Wet gels are lit from below in a drawer that needs an earthed body for its UV lamps, 1,000 a year. From the middle of its two rear 15 N magnets' faces (x ±95), with x to the right as seen from the front, y forward and z up, it hangs between slide runners 357 mm apart on M4 screws at y 55 and 240, z 0, and meets the drawer front's spacers at y 290 with 4.2 mm screws at (±120, z -1/15). A stage 288 mm wide rests on it at z 32 at both ends, with side screws at y 50/240, z 26, and brings 38 N with the sample; inside go a lamp pan on M3 standoffs at (±100, y 89/215), its underside at z -10, and three 95 x 36 x 22 mm ballasts at x -124, -27 and 70, z 10, each on two M3 screws 80 mm apart; a 12 mm gland at x 132 and a switch stud at x -40, both at z 0, leave its back.

The magnets hold the drawer by its back wall, which makes steel the natural sheet. The tray is an open box of 357 x 290 mm, laser cut and folded from 1.5 mm and powder coated black, with reliefs at the corners so that the four walls fold freely.

Front and back walls are 48 mm high and carry the stage on their top edges. Each takes half of 38 N, and even at mid-span that gives 19 x 354 / 4 / (1.5 x 48² / 6) = 2.9 MPa. The side walls rise 2.5 mm higher, outside the 288 mm stage support, and hold pressed nuts for the runners and for the stage's side screws.

The ballasts hang on the back wall with 6.5 mm below them, so that a little liquid on the floor doesn't reach them. Four pressed standoffs hold the lamp pan 4.5 mm above the floor, which leaves room for the lamp wires beneath. An earth stud sits in the floor near the cable gland. Powder insulates, and a coat on the stud's seat would part the earth wire from the tray. The studs, nuts and standoffs are therefore pressed in before coating, and their threads and a 12 mm circle of floor round the earth stud are masked, so that the earth wire's ring terminal lies on bare steel. Clear lacquer, brushed over the joint once its nut is tight, keeps spilt liquid from rusting that steel.

CAD program (FreeCAD, mm):

```python
"""Tray. The stage rests on its end walls.

Here y runs to the back, and the middle of the magnets' faces lies at (0, 260, 182).
"""

import math

import FreeCAD as App
import Part
from FreeCAD import Vector


def pairs(x, *others):
    """Places on both sides of the middle."""
    return [(side * x, other) for other in others for side in (-1, 1)]


SHEET = 1.5
FOAM = 5
SQUEEZE = 1.5
M3 = 3.4
M5 = 5.5
CLINCH = {3: 4.2, 4: 5.4, 6: 8.7}  # holes of clinch nuts and standoffs
GLAND_HOLE = 12.2
JAMB_Y = -32
BEAD_H = 2.5
PLATE_Y = JAMB_Y - BEAD_H - FOAM + SQUEEZE  # back of the drawer front, where its spacers start
TRAY_X, TRAY_FRONT, TRAY_BACK, TRAY_Z, STAGE_Z = 178.5, PLATE_Y + 8, 260, 166, 220  # half width, front, back and underside of the tray; top of the stage
FIELD_Y = 108
GLASS = 4
BED = 0.5
WINDOW_Z = STAGE_Z - GLASS  # flush with the stage
LEDGE_Z = WINDOW_Z - BED - SHEET
FRONT_SCREWS = pairs(120, 181, 197)
COVER_SCREW_Y, COVER_SCREW_Z = (20, 210), STAGE_Z - 12
TUBE_PITCH = 42
TUBE_Y = [FIELD_Y + (k - 2.5) * TUBE_PITCH for k in range(6)]
PAN_SCREWS = pairs(100, TUBE_Y[1], TUBE_Y[4])
BALLAST_AT = [(x, 192) for x in (-124, -27, 70)]
BALLAST_PITCH = 80
TRAY_GLAND = (132, 182)
TRAY_EARTH = (160, 249)  # a 12 mm circle of floor round it is masked from the powder
SLIDE_Z = 182
SLIDE_INNER_Y = (20, 205)
DRAWER_SWITCH = (-40, SLIDE_Z)

YZ = App.Placement(Vector(0, 0, 0), App.Rotation(Vector(1, 1, 1), 120))  # (y, z), facing +x


def upright(y):
    """A sketch plane across the product at depth y: (x, z), facing the user."""
    return App.Placement(Vector(0, y, 0), App.Rotation(Vector(1, 0, 0), 90))


def holes(plane, points, d, depth):
    """Round holes that reach depth to both sides of a plane."""
    return [Part.makeCylinder(d / 2, 2 * depth, Vector(u, v, -depth)).transformed(plane.toMatrix())
            for u, v in points]


def folded(left, right, bottom, top, thickness=SHEET):
    """The section of a sheet bent up at both ends, by its outer sizes."""
    inner, outer = thickness, 2 * thickness
    a, b, v = left + outer, right - outer, bottom + outer  # centres of the bends

    def line(u1, v1, u2, v2):
        return Part.makeLine(Vector(u1, v1, 0), Vector(u2, v2, 0))

    def bend(u, start, end, radius):
        points = [Vector(u + radius * math.cos(math.radians(angle)), v + radius * math.sin(math.radians(angle)), 0)
                  for angle in (start, (start + end) / 2, end)]
        return Part.Arc(*points).toShape()

    return Part.Face(Part.Wire([
        line(left, top, left, v),
        bend(a, 180, 270, outer),
        line(a, bottom, b, bottom),
        bend(b, 270, 360, outer),
        line(right, v, right, top),
        line(right, top, right - thickness, top),
        line(right - thickness, top, right - thickness, v),
        bend(b, 360, 270, inner),
        line(b, bottom + thickness, a, bottom + thickness),
        bend(a, 270, 180, inner),
        line(left + thickness, v, left + thickness, top),
        line(left + thickness, top, left, top),
    ]))


def open_box(thickness, x, front, back, bottom, side_top, end_top):
    """A folded box with relieved corners."""
    relief = 2 * thickness + 1
    sides = folded(-x, x, bottom, side_top, thickness).extrude(Vector(0, 0, back - front - 2 * relief))
    sides = sides.transformed(upright(back - relief).toMatrix())
    ends = folded(front, back, bottom, end_top, thickness).extrude(Vector(0, 0, 2 * (x - relief)))
    ends.translate(Vector(0, 0, relief - x))
    ends = ends.transformed(YZ.toMatrix())
    walls = []
    for y in (front, back - thickness):
        walls.append(Part.makeBox(2 * x - relief, thickness, end_top - bottom - relief,
                                  Vector(relief / 2 - x, y, bottom + relief)))
    for u in (-x, x - thickness):
        walls.append(Part.makeBox(thickness, back - front - relief, side_top - bottom - relief,
                                  Vector(u, front + relief / 2, bottom + relief)))
    return sides.multiFuse([ends] + walls).removeSplitter()


def about(centre, points):
    return [(centre[0] + x, centre[1] + y) for x, y in points]


BALLAST_SCREWS = [at for centre in BALLAST_AT for at in about(centre, pairs(BALLAST_PITCH / 2, 0))]

floor, back = App.Placement(Vector(0, 0, TRAY_Z), App.Rotation()), upright(TRAY_BACK)
tray = open_box(SHEET, TRAY_X, TRAY_FRONT, TRAY_BACK, TRAY_Z, STAGE_Z - 2 * SHEET - 0.5, LEDGE_Z)
for plane, points, d, depth in ((floor, PAN_SCREWS, CLINCH[3], 2), (floor, [TRAY_EARTH], 4, 2), (upright(TRAY_FRONT), FRONT_SCREWS, M5, 2),
                                (back, BALLAST_SCREWS, M3, 2), (back, [TRAY_GLAND], GLAND_HOLE, 2), (back, [DRAWER_SWITCH], 4, 2),
                                (YZ, [(y, SLIDE_Z) for y in SLIDE_INNER_Y] + [(y, COVER_SCREW_Z) for y in COVER_SCREW_Y], CLINCH[4], TRAY_X + 1)):
    tray = tray.cut(holes(plane, points, d, depth))

result = tray
Part.show(result)
```
